Design the pad that presses a cleaning tape on an optical ferrule. Datum: the ferrule's face at y = 0, y back, z along the fibre row, x across.

The ferrule is 6.4 (z) x 2.5 (x), with a 2.75 fibre row, and its face is square or tilted 8 degrees about z. It may have two pins, 0.7 thick, at z = ±2.3, up to 3.3 long. The tape is 4.5 wide and 0.08 thick; it comes in on the +x side, crosses the face and leaves on the −x side, so nothing may snag it.

A carrier holds the pad by a knuckle 1.1 thick, from z = −1.6 to 1, centred on x = −0.5, y = 1.35, on a neck 0.6 thick. The pad is dropped on from above. It slides in a bore 3.62 (x) x 6.0 (z), which must centre it along z. The bore's −x side is open over 4.8 of z, and the used tape leaves through it. Load: 5 N. 200,000 a year.

The pad must cover the fibres, miss the pins and lie flat by itself, all in about 3 mm.

Between the pins there is 3.9. The front is 3.4 long in z, with a flat of 3.2 for the 2.75 row. That leaves 0.17 a side beyond the folded tape. The ends slope back by 9.5 degrees, so the tape's edges fold over a corner of about 100 degrees, which is drawn sharp. The tape runs along this corner, not across it, but the corner should get a 0.1 radius before the mould is cut; that still leaves 3.0 of flat for the row.

Across x, the body is a 3.3 circle with a flat about 2 wide and 0.5 radii at its edges, so the tape turns smoothly. The knuckle's axis falls within the flat's width and close behind it, so pressure on either edge turns the pad flat. The socket, open below, has lips that stop it at 10 degrees.

Three ears, set back 0.9, reach 5.88 over and centre the pad in the bore. A 1.4 slot between them lets the pins pass. It is moulded in acetal, and one polished slide forms the whole face, so no seam touches the tape.

The part in CadQuery (millimetres):

```python
"""Head. Its flat settles on a square or an 8 degree ferrule. Its ears centre it on the fibre row, and stand clear of the guide pins."""

import math
import cadquery as cq

tape_t = 0.08
bore_h = 6
head_w, head_r, head_h, head_end = 3.3, 0.5, 3.4, 2.25
head_x, head_y = -0.15, 1.1  # toward the bore's open -x side, so that the clean tape runs clear of the wall on the +x side
ear_y, ear_w, pin_slot = 0.9, 0.9, 1.4  # an MT ferrule's guide pins, 0.7 at 4.6 centres, turn the tape's edges aside and pass between the ears
pivot_x, pivot_y, pivot_d, neck_t, knuckle_z, rock = -0.5, 1.35, 1.1, 0.6, (-1.6, 1), 10


def head_socket():
    """Open below, so that the head drops over the knuckle and hangs on it; its lips stop the rocking."""
    top = cq.Workplane("XY", origin=(pivot_x, pivot_y, knuckle_z[1] + 0.1))
    socket = top.circle(pivot_d / 2 + 0.05).extrude(-bore_h)
    for angle in (rock, -rock):
        neck = (
            top.transformed(rotate=(0, 0, angle))
            .rect(neck_t, head_end - pivot_y + 0.2, centered=(True, False))
            .extrude(-bore_h)
        )
        socket = socket.union(neck)
    return socket


h, ear = head_h / 2, bore_h / 2 - 0.06
r, side_x = head_w / 2, (head_w - 0.3) / 2
side_y = math.sqrt(r**2 - side_x**2)
flat_x, flat_y = math.sqrt(r**2 - (head_y - tape_t) ** 2), tape_t - head_y

body = (
    cq.Workplane("XY", origin=(head_x, head_y, 0))
    .moveTo(-flat_x, flat_y)
    .lineTo(flat_x, flat_y)
    .threePointArc((r, 0), (side_x, side_y))
    .lineTo(side_x, head_end - head_y)
    .lineTo(-side_x, head_end - head_y)
    .lineTo(-side_x, side_y)
    .threePointArc((-r, 0), (-flat_x, flat_y))
    .close()
    .extrude(ear, both=True)
    .edges("|Z")
    .edges("<Y")
    .fillet(head_r)
)

# the face's ends slope back, and the tape's edges fold over them
face = (
    cq.Workplane("YZ")
    .polyline([(0, 0), (head_w, 0), (head_w, ear), (ear_y + 0.3, ear), (ear_y, ear - 0.3), (ear_y, h), (ear_y - 0.3, h), (0, h - 0.1)])
    .close()
    .extrude(head_w, both=True)
    .mirror("XY", union=True)
)

# the socket takes the place of a fourth ear
ears = (
    cq.Workplane("XZ")
    .rect(2 * head_w, head_h)
    .extrude(-head_w)
    .moveTo((pin_slot + ear_w) / 2, 0)
    .rect(ear_w, 2 * ear)
    .moveTo(-(pin_slot + ear_w) / 2, ear / 2)
    .rect(ear_w, ear)
    .extrude(-head_w)
)

result = body.intersect(face).intersect(ears).cut(head_socket())
```
